A dredger's suction pipe has to turn through 35 degrees where the bucket hinges, and this journal is the turning half of that joint. Take the mouth of the fixed socket as zero. The socket is 53 mm deep with a 113 mm bore. It holds a guide strip for a 112 mm journal at 19 to 34 mm and an O-ring of 5 mm cord at 41 mm. Two bronze half rings, 6 mm thick with a 107 mm bore, are screwed to the outside of the mouth and must hold the journal both ways. Outside, the journal carries a 108 × 4 mm stainless pipe that ends 20 mm from the mouth. Sandy slurry flows through, at up to 0.1 MPa below the water outside. Twenty a year.

The seal needs a surface that stays smooth in water, so the journal is stainless 316, turned from tube and welded to its pipe. Its bore is 100 mm, the same as the pipe's, so nothing catches stones.

The outside is 112 mm to suit the guide strip, and the piece is 72 mm long, from the pipe's end to 1 mm short of the socket's floor. A groove 7 mm wide and 106 mm in diameter takes the 6 mm half rings with 0.5 mm of play each side. It leaves 3 mm of wall. Suction pulls the journal inward with 0.1 MPa × π/4 × 112² = 1 kN. The rings bear on about 860 mm² of shoulder, so the pressure is 1.2 MPa.

At the inner end a cone of about 20 degrees, 4 mm long, leads the journal through the strip and the O-ring without cutting them.

The part in FreeCAD (millimetres):

```python
"""Swivel journal. z = 0 is the socket's mouth. A cone of 20 degrees leads it through the guide ring and the O-ring."""

import FreeCAD as App
import Part
from FreeCAD import Vector

PIPE_D = 108
PIPE_WALL = 4
SUCTION_X = -48
SWIVEL_SPIGOT = 58
SWIVEL_X = 30
SWIVEL_DEPTH = 53
JOURNAL_D = 112
KEEPER_T = 6
KEEPER_GROOVE = 106
CHAMFER = 2


def section(*corners):
    """Half section of a round piece about z: (diameter, z)."""
    points = [Vector(d / 2, 0, z) for d, z in corners]
    return Part.Face(Part.makePolygon(points + points[:1]))


start, tip, passage = SUCTION_X + SWIVEL_SPIGOT - SWIVEL_X, SWIVEL_DEPTH - 1, PIPE_D - 2 * PIPE_WALL
journal = section((passage, start), (JOURNAL_D - 2 * CHAMFER, start), (JOURNAL_D, start + CHAMFER),
                  (JOURNAL_D, -KEEPER_T - 0.5), (KEEPER_GROOVE, -KEEPER_T - 0.5), (KEEPER_GROOVE, 0.5), (JOURNAL_D, 0.5),
                  (JOURNAL_D, tip - 4), (JOURNAL_D - 3, tip), (passage, tip)).revolve(Vector(0, 0, 0), Vector(0, 0, 1), 360)

result = journal
Part.show(result)
```
